Floor plate of a robot vacuum's emptying dock, 50,000 a year. Datum: floor under the parked robot's centre, y toward the wall.

- Tower: its inside is 272 mm wide, closed from below at z 3 to 5.6; screws at (±130.5, 182), (±130.5, 240), (±100, 295).
- Robot: tyres 70 × 17 at x ±115, y 0, standing on the floor. Stop both; together they push with 12 N. The robot's belly is at z 8; between the tyres its roller frame hangs lower, down to the floor, as far as y 34.5.
- Blower, 1 kg: tail 26 mm, flats 21 apart, end at z 12, at (−70, 240), in a 5 mm rubber foot; 0.5 N·m at starting.
- Bag tub: underside z 124, screws at (−112, 196), (−12, 274), (112, 262), (60, 180).
- Dirt duct: from (0, 174) to a riser at (106, 208). It must open from below for cleaning.
- Exhaust filter: 94 × 66 × 12, at the rear, x −42 to 52, z 12 to 78. Its grille is screwed on at x −47.5 and 57.5, z 45.
- Mains supply: screws at (6, 254), (94, 254), z 13.6.
- Feet: six of rubber, 16 × 3, glued under the plate at (±116, 176), (±112, 284), (±115, 33).

Mains parts stand on it, so the material is flame-retardant ABS, moulded in one piece with all its posts.

The plate is 2.6 mm thick. It runs on under the robot as a flat tray that stays 2.4 mm below the belly, and so needs no ramp. Where it meets the tyres, two chocks 22 mm wide rise to z 6.5, 0.1 mm from the tread. With both tyres against them the robot stands square.

The blower's cup follows the flats of its tail, so rubber and cup take the starting torque without screws. Six ribs spread its weight.

Four posts carry the tub. They are tall, so they taper from 8 mm at the top, and are cored from below to a wall of 1.8 mm. Each core pin is 111 mm long and 4.6 mm thick at its tip. Held only at its root, it would bend by 0.6 mm, a third of that wall, under 0.1 MPa more melt pressure on one side. So the pilot holes are 10 mm deep instead of the usual 8.5, and run through to the core: the pilot's pin enters the core pin's tip and holds it. The duct stands on a raised plinth, whose hollow underside takes a clean-out cover. A box at the rear holds the filter, and a slide forms it.

The model, in build123d:

```python
"""Dock base."""

import math
from build123d import *

EDGE = 0.3  # lead-in of bores
WALL = 2
DRAFT = 0.6
PLAY = 0.25  # between mouldings that fit into each other
BOSS_D, PILOT_D, PASS_D, PILOT_DEPTH = 6.2, 2.3, 3.2, 8.5  # for 2.9 tapping screws
SMALL_BOSS_D = 4.8
SMALL_PILOT_D = 1.75
SMALL_PILOT_DEPTH = 5.5
GASKET_T, FOAM_SQUEEZE = 2.5, 0.8  # a flat foam gasket; how far it is squeezed
SLANT = 33
WHEEL_X = 115
WHEEL_R = 35
DOCK_FRONT_Y = 131
DOCK_BOW_R = 1300
DOCK_REAR_R = 37
TOWER_X, TOWER_REAR_Y, TOWER_FRONT_R = 140.6, 305, 31.5
TOWER_Z = 234
CHEEK = (119, 137)
DOCK_DRAFT = 0.52  # the tower narrows toward the floor
DOCK_WALL = 2.6
FOOT_H = 3
DOCK_BAY_Y = 171
BASE_Z = FOOT_H + DOCK_WALL
BASE_SCREWS = [(s * x, y) for x, y in ((130.5, 182), (130.5, 240), (100, 295)) for s in (1, -1)]
TRAY_ROOT_X, TRAY_FRONT_Y, CHOCK_W, CHOCK_Z = 66, 48, 22, 6.5  # the base reaches under the robot, and squares it by its two tyres
SKID_Z = 0.5  # ribs under the chocks end so far above the floor
BASE_SPRUE = (-8, 248, SKID_Z)
CHOCK_Y = math.sqrt((WHEEL_R + 0.1) ** 2 - (WHEEL_R - CHOCK_Z) ** 2)
TUB_Z = 124
TUB_POSTS = [(-112, 196), (-12, 274), (112, 262), (60, 180)]
BLOWER_AT = (-70, 240)
BLOWER_Z = 12
TAIL_FLAT = 10.5
RISER_AT = (106, 208)
RISER_D = 34
DOCK_PORT = (-24, 24, 16, 45)
DOCK_DUCT_Y = 174
CLEAN_OUT_X, CLEAN_OUT_R, CLEAN_OUT_SCREWS = 10, 14.5, [(x, RISER_AT[1] + y) for x in (40, 100) for y in (-26, 26)]  # under the duct
CLEAN_OUT_SEAT_Z = FOOT_H + WALL + GASKET_T - FOAM_SQUEEZE
PLINTH_Z = CLEAN_OUT_SEAT_Z + DOCK_WALL
SUPPLY_AT = (50, 254)
SUPPLY_SCREWS = [(-44, 0), (44, 0)]
EXHAUST = (-42, 52, 12, 78)
EXHAUST_Y = 286.5
EXHAUST_BOX_Y = 300
GRILLE_SCREWS = [(-47.5, 45), (57.5, 45)]


def rect(x0, x1, y0, y1, r=0):
    with BuildSketch() as s:
        with Locations(((x0 + x1) / 2, (y0 + y1) / 2)):
            RectangleRounded(abs(x1 - x0), abs(y1 - y0), r) if r else Rectangle(abs(x1 - x0), abs(y1 - y0))
    return s.sketch


def panel(w, h, r=0, at=(0, 0)):
    return rect(at[0] - w / 2, at[0] + w / 2, at[1] - h / 2, at[1] + h / 2, r)


def disc(d, *centres):
    with BuildSketch() as s:
        with Locations(*(centres or [(0, 0)])):
            Circle(d / 2)
    return s.sketch


def poly(points, r=0):
    turn = sum(a[0] * b[1] - a[1] * b[0] for a, b in zip(points, [*points[1:], points[0]]))
    with BuildSketch() as s:
        Polygon(*(points if turn > 0 else points[::-1]), align=None)
        if r:
            fillet(s.vertices(), r)
    return s.sketch


def hull(*circles):
    """The outline of a belt round circles (x, y, r), listed anticlockwise."""
    pairs = list(zip(circles, [*circles[1:], circles[0]]))
    normals = [math.degrees(math.atan2(b[1] - a[1], b[0] - a[0]) - math.acos((a[2] - b[2]) / math.dist(a[:2], b[:2]))) for a, b in pairs]
    with BuildSketch() as s:
        with BuildLine():
            for k, (a, b) in enumerate(pairs):
                start, sweep = normals[k - 1], (normals[k] - normals[k - 1]) % 360
                ThreePointArc(*(polar(a[2], start + sweep * t, a) for t in (0, 0.5, 1)))
                Line(polar(a[2], normals[k], a), polar(b[2], normals[k], b))
        make_face()
    return s.sketch


def grown(sketch, by):
    with BuildSketch() as s:
        add(sketch)
        offset(amount=by, kind=Kind.INTERSECTION)
    return s.sketch


def pattern(sketch, count, start=0):
    with BuildSketch() as s:
        with PolarLocations(0, count, start):
            add(sketch)
    return s.sketch


def polar(r, angle, about=(0, 0)):
    return about[0] + r * math.cos(math.radians(angle)), about[1] + r * math.sin(math.radians(angle))


def shifted(points, by):
    return [(x + by[0], y + by[1]) for x, y in points]


def prism(sketch, a, b, axis="Z", draft=None):
    """The sketch extruded from a to b on an axis, narrowing by the draft; lands of 3 mm or less stay straight."""
    plane, sign = {"X": (Plane.YZ, 1), "Y": (Plane.XZ, -1), "Z": (Plane.XY, 1)}[axis]
    start, way = plane.offset(sign * a), plane.z_dir * sign * (b - a)
    angle = DRAFT * (abs(b - a) > 3.01) if draft is None else draft
    solids = [Solid.extrude(start * face, way) for face in sketch.faces()]
    if angle:
        walls = lambda solid: [f for f in solid.faces() if abs(f.normal_at().dot(plane.z_dir)) < 0.5]
        solids = [s.draft(walls(s), Plane(start.origin, z_dir=way), angle) for s in solids]
    return Part(solids)


def pad(sketch, a, b, axis="Z", draft=None):
    add(prism(sketch, a, b, axis, draft))


def cut(sketch, a, b, axis="Z", draft=None):
    add(prism(sketch, a, b, axis, draft), mode=Mode.SUBTRACT)


def bore(sketch, a, b, axis="Z"):
    cut(sketch, a, b, axis, 0)


def lead_in(d, centres, mouth, way, axis="Z"):
    """Chamfers bores of diameter d that run from mouth toward way (1 or -1)."""
    cut(disc(d + 2 * EDGE, *centres), mouth, mouth + way * 1.5 * EDGE, axis, 45)


def remove(*solids):
    add(list(solids), mode=Mode.SUBTRACT)


def bosses(points, root, top, small=False, axis="Z", wall=WALL, deeper=0):
    """Screw bosses from root to top, with pilot holes; tall ones are cored from the other side of their wall."""
    d, pilot, depth = (SMALL_BOSS_D, SMALL_PILOT_D, SMALL_PILOT_DEPTH) if small else (BOSS_D, PILOT_D, PILOT_DEPTH)
    way = math.copysign(1, top - root)
    pad(disc(d, *points), top, root, axis, -1 if small else -DRAFT)
    cut(disc(pilot + 0.1, *points), top, top - way * (depth + deeper), axis, 0.8 if small else DRAFT)
    lead_in(pilot + 0.1, points, top, -way, axis)
    if abs(top - root) > depth + 6:
        cut(disc(d - 2.4, *points), top - way * (depth + 1.5), root - way * wall, axis, -DRAFT)


def dock_outline(half, rear, front_r):
    with BuildSketch() as s:
        add(rect(-half, half, 100, rear) & disc(2 * DOCK_BOW_R, (0, DOCK_FRONT_Y + DOCK_BOW_R)))
        fillet(s.vertices().group_by(Axis.Y)[-1], DOCK_REAR_R)
        fillet(s.vertices().filter_by(lambda v: v.Y < DOCK_BAY_Y and abs(v.X) > 1), front_r)
    return s.sketch


def tower_outline(z=TOWER_Z, by=0):
    """The tower's outside at height z, or so much further in."""
    top, inward = dock_outline(TOWER_X, TOWER_REAR_Y, TOWER_FRONT_R), by + (TOWER_Z - z) * math.tan(math.radians(DOCK_DRAFT))
    return grown(top, -inward) if inward else top


def bay_outline(by=0):
    """The robot backs in between two flared cheeks."""
    flare = lambda y: (CHEEK[0] - (y - CHEEK[1]) * math.tan(math.radians(SLANT)), y)
    (x0, y0), (x1, y1) = flare(100), flare(DOCK_BAY_Y)
    with BuildSketch() as s:
        add(poly([(-x0, y0), (x0, y0), (x1, y1), (-x1, y1)]))
        fillet(s.vertices().group_by(Axis.Y)[-1], 20)
    return grown(s.sketch, by) if by else s.sketch


def exhaust_slots():
    x0, x1, z0, z1 = EXHAUST
    return Sketch([rect(x, x + 26, z, z + 3, 1).face() for x in range(x0 + 5, x1 - 10, 29) for z in range(z0 + 5, z1 - 6, 6)])


def base_outline(by):
    return tower_outline(BASE_Z, DOCK_WALL + by) - bay_outline(DOCK_WALL + by)


def wheel_tray():
    inner, outer = WHEEL_X - CHOCK_W / 2, WHEEL_X + CHOCK_W / 2
    half = [(inner - 6, TRAY_FRONT_Y), (inner, TRAY_FRONT_Y - 6), (inner, CHOCK_Y), (outer, CHOCK_Y), (outer, TRAY_FRONT_Y), (TRAY_ROOT_X, DOCK_BAY_Y - 3), (TRAY_ROOT_X, DOCK_DUCT_Y + 4)]
    return poly(half + [(-x, y) for x, y in half[::-1]])


def dock_duct_outline():
    """It ends round under the riser, with no dead corners."""
    (x, y), r, half = RISER_AT, RISER_D / 2 + 4.3, DOCK_PORT[1] + 5
    return poly([(-half, DOCK_DUCT_Y), (half, DOCK_DUCT_Y), (half, y - r), (x, y - r), (x, y + r), (2, y + r), (-half, y - 12)], 3.5) + hull((x - 20, y, r), (x, y, r))


def clean_out(by=0):
    return hull((CLEAN_OUT_X, RISER_AT[1], CLEAN_OUT_R + by), (*RISER_AT, CLEAN_OUT_R + by))


def clean_out_flange(by=0):
    return clean_out(4.5 + by) + [hull((x, y, 4 + by), (x, RISER_AT[1], 6 + by)) for x, y in CLEAN_OUT_SCREWS]


def exhaust_box_room():
    """The filter's pocket, the slots behind its seat, and the pilot holes for the grille."""
    pocket = prism(grown(rect(*EXHAUST, 2), 0.2), EXHAUST_Y, EXHAUST_BOX_Y + 1, "Y", -DRAFT)
    return pocket + prism(exhaust_slots(), EXHAUST_Y + 0.1, EXHAUST_Y - 2.8, "Y") + prism(disc(PILOT_D, *GRILLE_SCREWS), EXHAUST_BOX_Y + 1, EXHAUST_BOX_Y - PILOT_DEPTH, "Y", 0)


def blower_tail(by=0):
    return disc(26 + 2 * by) & rect(-30, 30, -TAIL_FLAT - by, TAIL_FLAT + by)


with BuildPart() as p:
    pad(base_outline(PLAY) + wheel_tray(), FOOT_H, BASE_Z)
    cut(disc(PASS_D, *BASE_SCREWS), FOOT_H, BASE_Z)
    for x in (WHEEL_X, -WHEEL_X):
        for z0, z1 in ((BASE_Z, CHOCK_Z), (FOOT_H, SKID_Z)):
            pad(panel(CHOCK_W, DOCK_WALL, at=(x, CHOCK_Y + DOCK_WALL / 2)), z0, z1)
    pad(disc(10, BASE_SPRUE[:2]), FOOT_H, BASE_SPRUE[2])  # dimple for the gate
    cut(disc(5, BASE_SPRUE[:2]), BASE_Z, FOOT_H + 0.2)
    # The duct stands on a plinth, in whose hollow underside the clean-out cover lies
    pad(dock_duct_outline() + clean_out_flange(PLAY + DOCK_WALL), PLINTH_Z, BASE_Z, draft=-DRAFT)
    cut(grown(dock_duct_outline(), -DOCK_WALL) + clean_out_flange(PLAY), FOOT_H, CLEAN_OUT_SEAT_Z)
    cut(clean_out(), CLEAN_OUT_SEAT_Z, PLINTH_Z)
    pad(disc(SMALL_BOSS_D, *CLEAN_OUT_SCREWS), CLEAN_OUT_SEAT_Z, FOOT_H + WALL)
    pad(disc(SMALL_BOSS_D, *CLEAN_OUT_SCREWS), PLINTH_Z, PLINTH_Z + 2.6)
    bore(disc(SMALL_PILOT_D, *CLEAN_OUT_SCREWS), FOOT_H, FOOT_H + WALL + SMALL_PILOT_DEPTH)
    inner = grown(dock_duct_outline(), -WALL - 0.15)
    pad(inner - grown(inner, -1.2), PLINTH_Z, PLINTH_Z + 1.5)  # locates the duct for welding
    # Blower cradle; the flats of its cup take the starting torque
    pad(pattern(rect(16, 50, -0.9, 0.9), 6, 30).moved(Pos(BLOWER_AT)), BASE_Z, BASE_Z + 6)
    pad(Pos(BLOWER_AT) * blower_tail(7), BASE_Z, BLOWER_Z + 8)
    cut(Pos(BLOWER_AT) * blower_tail(5), BLOWER_Z + 8, BASE_Z)
    # Posts for the tub, bosses for the supply
    pad(disc(8, *TUB_POSTS), TUB_Z, BASE_Z, draft=-DRAFT)
    bore(disc(PILOT_D, *TUB_POSTS), TUB_Z, TUB_Z - PILOT_DEPTH - 2)  # into the core: the pilot's pin holds the tip of the long core pin
    cut(disc(4.6, *TUB_POSTS), TUB_Z - PILOT_DEPTH - 1.5, FOOT_H, draft=-DRAFT)
    bosses(shifted(SUPPLY_SCREWS, SUPPLY_AT), BASE_Z, BASE_Z + 8)
    # Box for the exhaust filter, open to the rear, on a plinth that is cored from below
    x0, x1, z0, z1 = EXHAUST
    pad(rect(x0 - 2.2, x1 + 2.2, EXHAUST_Y - 1.8, EXHAUST_BOX_Y - 0.8), z1 + 2.4, BASE_Z, draft=-DRAFT)
    for x, z in GRILLE_SCREWS:
        pad(rect(x - 3.4, x + 3.4, EXHAUST_BOX_Y - PILOT_DEPTH - 1.5, EXHAUST_BOX_Y - 0.05), z + 3.4, BASE_Z, draft=-DRAFT)
        cut(rect(x - 1.4, x + 1.4, EXHAUST_BOX_Y - PILOT_DEPTH + 0.8, EXHAUST_BOX_Y - 2.2), z - 3.4, FOOT_H, draft=-DRAFT)
    cut(rect(x0, x1, EXHAUST_Y, EXHAUST_BOX_Y - 2.6), FOOT_H, z0 - 2.6)
    remove(exhaust_box_room())

result = p.part
```
